The screw handle of our welding clamp is a hollow PP moulding with a soft outer skin, and it is open at the top. Design the piece that closes it and keeps spatter and dirt out.

Taking the handle's top face as datum, the opening is 15 mm in diameter and straight for the first 4 mm down, then narrows slightly. The face itself is 19.6 mm across, including the skin, whose edge should be covered. The palm lies on this end when the user turns the screw, so it must feel smooth.

Some users will grip only the end piece, so it may have to pass the full 3 N m of a hard turn into the handle. It should never come off. We make 12,000 handles a year.

It must stay on for good and pass torque, so it is welded ultrasonically, and that calls for the handle's own plastic, PP. A spigot 15 mm in diameter and 4 mm long fills the opening. If the weld covers it, 3 N m / 7.5 mm = 400 N acts on π x 15 x 4 = 188 mm², or about 2 MPa.

Above the spigot the cap widens to 19.6 mm, flush with the handle, and its ledge covers the skin's edge. It stands 6.5 mm high, with a 5 mm radius round the top for the palm.

The inside is hollow from below. Solid, it would be 10.5 mm thick in the middle and would sink as it cooled. The crown is 2.5 mm thick, the side about 3.6 mm at the rim and the spigot's wall about 1.2 mm. All sides have 1° of draft, so a simple two-part mould can open at the rim.

The model, in CadQuery:

```python
"""Handle cap."""

from math import radians, tan
import cadquery as cq

GRIP = [(9.6, 2), (8.5, 13), (9.2, 24), (10.7, 34), (11.9, 52), (11.2, 67), (9.8, 77)]  # radius, height
HOLLOW_D = 15
CAP_H, CAP_R, CAP_DRAFT = 6.5, 5, 1
CAP_WALL, CAP_SPIGOT, SPIGOT_WALL = 2.5, 4, 1.2  # the spigot's ultrasonic shear joint is drawn as welded
CAP_RIM = GRIP[-1][0]

spigot, slope, depth = HOLLOW_D / 2, tan(radians(CAP_DRAFT)), CAP_SPIGOT + CAP_H - CAP_WALL

room = (
    cq.Workplane("XZ")
    .polyline([
        (0, -CAP_SPIGOT),
        (spigot - SPIGOT_WALL, -CAP_SPIGOT),
        (spigot - SPIGOT_WALL - depth * slope, depth - CAP_SPIGOT),
        (0, depth - CAP_SPIGOT),
    ])
    .close()
    .revolve(360, (0, 0), (0, 1))
    .edges(">Z")
    .fillet(CAP_R - CAP_WALL)
)

cap = (
    cq.Workplane("XZ")
    .polyline([
        (0, -CAP_SPIGOT),
        (spigot - CAP_SPIGOT * slope, -CAP_SPIGOT),
        (spigot, 0),
        (CAP_RIM, 0),
        (CAP_RIM - CAP_H * slope, CAP_H),
        (0, CAP_H),
    ])
    .close()
    .revolve(360, (0, 0), (0, 1))
    .edges(">Z")
    .fillet(CAP_R)
    .cut(room)
)

result = cap
```
